After an emergency release, a nurse pushes a sprung arm back to its latch with a gloved thumb. The arm has no good place to push, so give it one.

Datum: the arm's swing axis and its underside. The arm's front face is flat, 18 mm ahead of the axis, and 14.5 mm high. It has one M2.5 thread, 6.5 mm to the right and 4 mm above the underside. Below the arm stands a fixed round head, radius about 19 mm, down to −27.5. There a flat shoulder sticks out 38 mm ahead. The arm swings 30° over it, and your part goes along without touching.

The spring resists with 0.8 N m. A sterile drape lies over everything, so no sharp edges. 30 a year.

Thumb force falls with radius, so the pad wraps round the front of the head and stands out to 31.5 mm from the axis. The thumb presses on the pad's side, which faces straight across, so its lever is only the distance ahead of the axis: 14 to 24 mm, or 19 mm in the middle. There the spring asks 0.8 / 0.019 = 42 N, a firm push, but one that a thumb can give.

It is printed in PA12 and dyed. The shape is a ring segment about the swing axis, 42 mm wide at the foot and 20 at the top, with its outer edges rounded at foot and top for glove and drape. Its inner radius, 19.5 mm under the arm, follows the head, and its foot stays 2 mm above the shoulder, so it swings clear. Cut straight across, the ring would have sharp upright edges on both sides, just where thumb and drape bear. They are rounded by 1 mm, and so are the short edges where the sides meet top and foot. The rim of the screw's counterbore is rounded by 0.3 mm.

The upper part lies flat against the arm's front, with the screw head sunk in a deep counterbore. One screw alone would let the pad turn, since the thumb pushes below it. The body therefore reaches under the arm with 0.3 mm of gap, and that ledge catches it. It ends 7.75 mm beside the screw, so the pad first turns 2.2°, and its foot, 29.5 mm below the screw, goes 1.1 mm sideways. With an inner radius of 19.5 mm all the way down, it would rub on the fixed head after 0.4 mm, so the radius widens to 20.5 mm at the foot. That leaves 1.3 mm to the head, of which the turn takes 0.8 mm.

The part in build123d (millimetres):

```python
"""Thumb pad. Pushed round, it brings the cross arm home against its spring.

The swing axis is x = y = 0, and the arm's underside is at z = 1041.5. Ahead is -x, and right is +y.
"""

from typing import NamedTuple
from build123d import *

X, Y, Z = Vector(1, 0, 0), Vector(0, 1, 0), Vector(0, 0, 1)
ADD, CUT, KEEP = Mode.ADD, Mode.SUBTRACT, Mode.INTERSECT
HERE = Location()
CLEARANCE = {2: 2.4, 2.2: 2.6, 2.5: 2.9, 2.9: 3.4, 3: 3.4, 4: 4.5, 5: 5.5, 6: 6.6, 8: 9}
COUNTERBORE = {2: 4.5, 2.2: 5, 2.5: 5.5, 2.9: 6.5, 3: 6.5, 4: 8.5, 5: 9.5, 6: 11, 8: 14}
HEADS = {  # diameter, height, key
    "ISO4762": {2: (3.8, 2, 1.5), 2.5: (4.5, 2.5, 2), 3: (5.5, 3, 2.5), 4: (7, 4, 3), 5: (8.5, 5, 4), 6: (10, 6, 5), 8: (13, 8, 6)},
    "ISO7380": {2.5: (4.7, 1.4, 1.5), 3: (5.7, 1.65, 2), 4: (7.6, 2.2, 2.5), 5: (9.5, 2.75, 3)},
    "TAPPING": {2.2: (4.2, 1.83, 1.5), 2.9: (5.5, 2.41, 2)},
    "ISO4026": {3: (3, 0, 1.5), 4: (4, 0, 2)},
}
CAP, BUTTON, TAPPING, GRUB = HEADS


class Screws(NamedTuple):
    """A pattern of like screws. way: where their heads face; grip: what they pass before the thread begins."""
    kind: str
    d: float
    length: float
    grip: float
    way: Vector
    points: list

    @property
    def name(self):
        return {CAP: "Cap screw M", BUTTON: "Button screw M", TAPPING: "Tapping screw ", GRUB: "Set screw M"}[self.kind] + f"{self.d:g}x{self.length:g}"

    @property
    def seats(self):
        return [facing(p, self.way) for p in self.points]


def facing(point, way):
    """The place at a point whose z looks that way."""
    return Location(Plane(Vector(point), z_dir=way))


def both(size, middle=0):
    return middle - size, middle + size


HEAD_Z = (988, 1014, 1040)
HEAD_R = 19
CROSS_Z = (1041.5, 1056)
THUMB_SCREW = Screws(CAP, 2.5, 8, 3, -X, [(-HEAD_R - 2, 6.5, 1045.5)])


def outline(points):
    """A sketch through corners (x, y), or (x, y, radius) where they are rounded."""
    with BuildSketch() as sketch:
        with BuildLine():
            Polyline(*[p[:2] for p in points], close=True)
        make_face()
        for x, y, r in (p for p in points if len(p) > 2 and p[2]):
            fillet(sketch.vertices().sort_by_distance((x, y, 0))[0], r)
    return sketch.sketch


def slab(sketch, axis, span, mode=ADD):
    """Extrudes a sketch, or a list of corners, along an axis. Its plane is yz for X, xz for Y, xy for Z."""
    sketch = outline(sketch) if isinstance(sketch, list) else sketch
    plane, way = {"X": (Plane.YZ, X), "Y": (Plane.XZ, Y), "Z": (Plane.XY, Z)}[axis]
    extrude(Pos(way * min(span)) * (plane * sketch), amount=max(span) - min(span), dir=way, mode=mode)


def block(xs, ys, zs, mode=ADD, r=0, axis="Z"):
    """A box between limits, with the edges along one axis rounded."""
    us, vs, span = {"X": (ys, zs, xs), "Y": (xs, zs, ys), "Z": (xs, ys, zs)}[axis]
    slab([(us[i], vs[k], r) for i, k in ((0, 0), (1, 0), (1, 1), (0, 1))], axis, span, mode)


def turned(profile, places=(HERE,), mode=ADD):
    """Revolves a profile of (radius, z) about the z of each place."""
    with BuildPart(mode=Mode.PRIVATE) as body:
        revolve(Plane.XZ * outline(profile), Axis.Z)
    add([place * body.part for place in places], mode=mode)


def drilled(d, depth, places, above=0):
    """Plain holes, down from each place."""
    turned([(0, above), (d / 2, above), (d / 2, -depth), (0, -depth)], places, CUT)


def passes(screws, sunk=0, above=0):
    """Clearance holes for a pattern of screws, counterbored if their heads are sunk."""
    drilled(CLEARANCE[screws.d], screws.grip + above, screws.seats, above)
    if sunk:
        drilled(COUNTERBORE[screws.d], 0, screws.seats, sunk)


r, foot, top = HEAD_R + 0.5, HEAD_Z[1] + 2, CROSS_Z[0] + 8.5
with BuildPart() as pad:
    turned([(0, foot), (r + 12, foot, 4), (r + 10, CROSS_Z[0] - 2, 10), (r + 4, top, 2), (0, top)])
    slab([(-21, foot), (21, foot), (17, CROSS_Z[0] - 6, 30), (10, top), (-10, top), (-17, CROSS_Z[0] - 6, 30)], "X", (-2 * r, -14), KEEP)
    side_feet, back = pad.edges().filter_by(Axis.X).group_by(Axis.Z)[0], pad.edges().group_by(Axis.X)[-1]
    fillet([*side_feet, *back], 1)  # for thumb and drape; from each side's foot the round runs on up to the top
    turned([(0, foot), (r + 1, foot), (r, CROSS_Z[0]), (0, CROSS_Z[0])], mode=CUT)  # the head, with room for the pad to turn until its ledge catches it
    block((1 - HEAD_R, 0), both(30), (CROSS_Z[0] - 0.3, CROSS_Z[1]), CUT)
    passes(THUMB_SCREW, sunk=12)
    fillet(pad.edges().sort_by_distance((-r - 4, 6.5, top - 1.75))[0], 0.3)  # the counterbore's rim

result = pad.part
```
